A ball that hits a robot goalkeeper's head tries to wrench its swing shaft sideways. This part carries the shaft's bearings on the drive bracket.

Requirements, with z from the bracket's front face toward the shooter, in mm:
- Bracket: 5.5 thick, bore 62, six M6 threads on a 86 circle.
- Two 6205 bearings (25 × 52 × 15), outer rings at z 0 to 15 and 60 to 75, with a loose spacer ring between them.
- A 40 diameter shaft nut turns behind the rear bearing, from z 0 to −10.5.
- A front cap, 74 in diameter, has a flange face at z 78 and must press on the front outer ring. Four M4 screws on a 63 circle, at 45°.
- A lid lies 58 above the axis.
- Load: 314 N m of bending and 390 N of thrust toward the bracket.
- 200 a year, in a dry hall.

With their middles 60 mm apart, the bearings press on the bore with 314 / 0.060 = 5.2 kN each, in opposite directions. They must therefore be truly in line. I turn the housing from 6061 bar and bore one straight 52 mm seat for both in a single pass.

A shoulder at z 0 takes the ball's thrust. Its 46 mm bore clears the turning shaft nut by 3 mm all round. Outside it, a 5 mm spigot centres the housing in the bracket, with 0.03 mm of play. The flange is 98 mm across and 10 mm thick, and takes six M6 screws.

The barrel is 74 mm in diameter, which leaves 3.5 mm of metal on each side of the cap's M4 threads. It ends at z 77.8, so the cap stays 0.2 mm clear of it and clamps the bearing rings instead.

CAD program (CadQuery, mm):

```python
"""Bearing housing."""

import cadquery as cq

CLEARANCE = {3: 3.4, 4: 4.5, 5: 5.5, 6: 6.6, 8: 9}
PITCH = {3: 0.5, 4: 0.7, 5: 0.8, 6: 1, 8: 1.25}
BEARING_OD = 52
CAP_Z, CAP_GAP = 78, 0.2  # the cap bears on the outer rings, not on the housing
HOUSING_D, HOUSING_L, SHOULDER_D = 74, CAP_Z - CAP_GAP, 46
FLANGE_D, FLANGE_T, FLANGE_PCD, SPIGOT_D, SPIGOT_L = 98, 10, 86, 62, 5
CAP_PCD = 63
CAP_TAP, CAP_DRILL = 12, 15
SLIP = 0.03
LEAD_IN = 0.5


def turned(*profile):
    """A half section of (diameter, z) corners, revolved about z."""
    return (
        cq.Workplane("XZ")
        .polyline([(d / 2, z) for d, z in profile])
        .close()
        .revolve(360, (0, 0, 0), (0, 1, 0))
    )


def blind_thread(size, tapped, drilled):
    """The room of a blind tapped hole below z = 0, with its drill's point."""
    core = size - PITCH[size]
    return turned((0, 0), (size, 0), (size, -tapped), (core, -tapped), (core, -drilled), (0, -drilled - 0.3 * core))


c, spigot = LEAD_IN, SPIGOT_D - SLIP
housing = turned(
    (SHOULDER_D, -SPIGOT_L), (spigot - 2 * c, -SPIGOT_L), (spigot, c - SPIGOT_L), (spigot, 0), (FLANGE_D - 2 * c, 0), (FLANGE_D, c),
    (FLANGE_D, FLANGE_T - c), (FLANGE_D - 2 * c, FLANGE_T), (HOUSING_D, FLANGE_T), (HOUSING_D, HOUSING_L - c), (HOUSING_D - 2 * c, HOUSING_L),
    (BEARING_OD + 2 * c, HOUSING_L), (BEARING_OD, HOUSING_L - c), (BEARING_OD, 0), (SHOULDER_D, 0),
)
housing = (
    housing.copyWorkplane(cq.Workplane("XY", origin=(0, 0, FLANGE_T)))
    .polarArray(FLANGE_PCD / 2, 0, 360, 6)
    .hole(CLEARANCE[6])
)

thread = blind_thread(4, CAP_TAP, CAP_DRILL).val()
cap_holes = (
    cq.Workplane("XY", origin=(0, 0, HOUSING_L))
    .polarArray(CAP_PCD / 2, 45, 360, 4)
    .eachpoint(lambda loc: thread.moved(loc), True)
)

result = housing.cut(cap_holes)
```
